- One leg of a spraying drone's landing gear, leaning 31° from upright.
- Datum: its lower end, with z along its axis, mm.
- Lower joint: a seat of 25.35 bore, shoulder at z 0, mouth at z 38; M4 cross screw at z 24.
- Middle joint: a sleeve of the same bore from z 294 to 342; M4 cross screw at z 313.7.
- Top joint: the same bore from its mouth at z 540 to a shoulder at z 580; M4 cross screw at z 558.
- Seen from the top end, the lower screw's line is turned 49.4° anticlockwise from the top one's, and the middle screw's line 49.4° clockwise.
- All joints are bonded.
- At touchdown the ground pushes straight up with 900 N, on the axis at z -20.
- Outdoors, with chemicals and hosing. Yearly need: 400.

Bending at the mouth of the top joint decides this leg. From the ground load to that mouth is 560 mm along a 31° lean, a level distance of 288 mm, so 900 N gives 260 N m.

The seats call for 25 mm outside. With a 1.5 mm wall the section modulus is 614 mm³ and the stress 420 MPa. A 1 mm wall would see about 600. 7075-T6 yields near 500 MPa, so 1.5 mm holds with a thin margin that a drop test should confirm; 6061 would bend.

The shape is then plain: tube sawn to 580 mm and drilled in a jig. Three 4.1 mm holes pass right through at z 24, 313.7 and 558, each turned to its own joint's screw. They all lie inside sleeves, and the highest-stressed section at z 540 has no hole. The screws set the angles of the joints while the epoxy cures. Black anodising keeps off the chemicals.

CAD program (CadQuery, mm):

```python
"""Leg B."""

import math
import cadquery as cq

SKID_Z = 18
LEG_TILT = 31
LEG_D = 25
LEG_WALL = 1.5
LEG_FROM = 20
LEG_L = 580
RAIL_Z = 304
TILT = math.radians(LEG_TILT)
RAIL_T = (RAIL_Z - SKID_Z) / math.cos(TILT)  # along a leg
TEE_TURN = math.degrees(math.atan(1 / math.cos(TILT)))  # between the top screw's line and each of the other two
LEG_SCREW_TS = (44, RAIL_T, LEG_FROM + LEG_L - 22)  # lower, middle and top screw, along the leg from z -20


def cross_hole(centre, way, span, d=4.1):
    plane = cq.Plane(origin=centre, xDir=(0, 0, 1), normal=way)
    return cq.Workplane(plane).circle(d / 2).extrude(span, both=True)


def heading(angle):
    return cq.Vector(math.cos(math.radians(angle)), math.sin(math.radians(angle)), 0)


def leg_holes(hand):
    turns = (90 - hand * TEE_TURN, 90 + hand * TEE_TURN, 90)
    return [cross_hole((0, 0, t - LEG_FROM), heading(turn), LEG_D) for t, turn in zip(LEG_SCREW_TS, turns)]


d = LEG_D
wall = LEG_WALL
length = LEG_L

result = cq.Workplane("XY").circle(d / 2).circle(d / 2 - wall).extrude(length)
for hole in leg_holes(-1):
    result = result.cut(hole)
```
